An arm joint on our outdoor robot has a gap between a fixed ring and a turning one, and twelve screw heads round it. Something must cover both, keep drips out, and come off by hand when the joint is serviced.

Datum: the parting plane, z = 0. The fixed ring is 83 mm across from z = -11.5 to -0.5. The turning ring is 82.4 mm across from z = 0.5 to 11.5. Screw heads sit just below both surfaces at z = ±6. Past ±11.5 mm the arm's shells begin, 84 to 92 mm across. The cover waits on one of these shells while the screws are tightened, then slides into place.

The joint turns at 36 degrees a second, and drag should be small. Nothing may stand out more than 5 mm from the shells. Expect sun, rain and frost. There are three on each robot, fifteen a year.

One closed silicone band does it without any fastener. Half of it grips and the other half only wipes.

Over the fixed ring the bore is 81.2 mm, so the band is stretched by 2.2 % and holds itself. Going over a 92 mm shell stretches it by 13 % or more, which silicone takes easily. Over the turning ring the bore opens to 83 mm and stays 0.3 mm clear all round. Only a thin lip at the far edge touches, with a bore 0.5 mm under the ring's diameter. That keeps drips out with little drag.

The band is 22.4 mm wide, which leaves 0.3 mm to each shell. Outside it is 88 mm, with a 1.8 mm bevel over the lip to shed water and 0.8 mm at the other edge.

The lip and the stepped bore have to be moulded. Silicone pressed in a simple mould suits fifteen a year, and it stands sun and frost.

The model, in FreeCAD:

```python
"""Large band."""

import math
import FreeCAD as App
import Part
from FreeCAD import Vector

land = 11.5
ring = 83
band = 88
RING_EASE = 0.6
BAND_STRETCH = 0.978
BAND_WIPE = 0.25


def chamfered(section):
    """A half section's points (r, z), with each (r, z, chamfer) broken."""
    points = []
    for k, (r, z, *chamfer_size) in enumerate(section):
        if not chamfer_size:
            points.append((r, z))
            continue
        for other in (section[k - 1], section[(k + 1) % len(section)]):
            share = chamfer_size[0] / math.dist((r, z), other[:2])
            points.append((r + (other[0] - r) * share, z + (other[1] - z) * share))
    return points


def turned(section):
    points = [Vector(r, 0, z) for r, z in chamfered(section)]
    face = Part.Face(Part.makePolygon(points + points[:1]))
    return face.revolve(Vector(0, 0, 0), Vector(0, 0, 1), 360)


def band_section():
    """Its lip wipes the output's ring beyond the screws, under an edge that sheds water."""
    ring_outside = ring - RING_EASE  # the band grips the housing's ring; only its lip touches the output's
    half, wiper = land - 0.3, ring_outside / 2 - BAND_WIPE
    grip, clear = round(BAND_STRETCH * ring, 1) / 2, ring / 2
    return [(grip, -half), (band / 2, -half, 0.8), (band / 2, half, 1.8), (wiper, half),
            (wiper, half - 0.3), (clear, half - 0.8), (clear, 0), (grip, 0)]


result = turned(band_section())
Part.show(result)
```
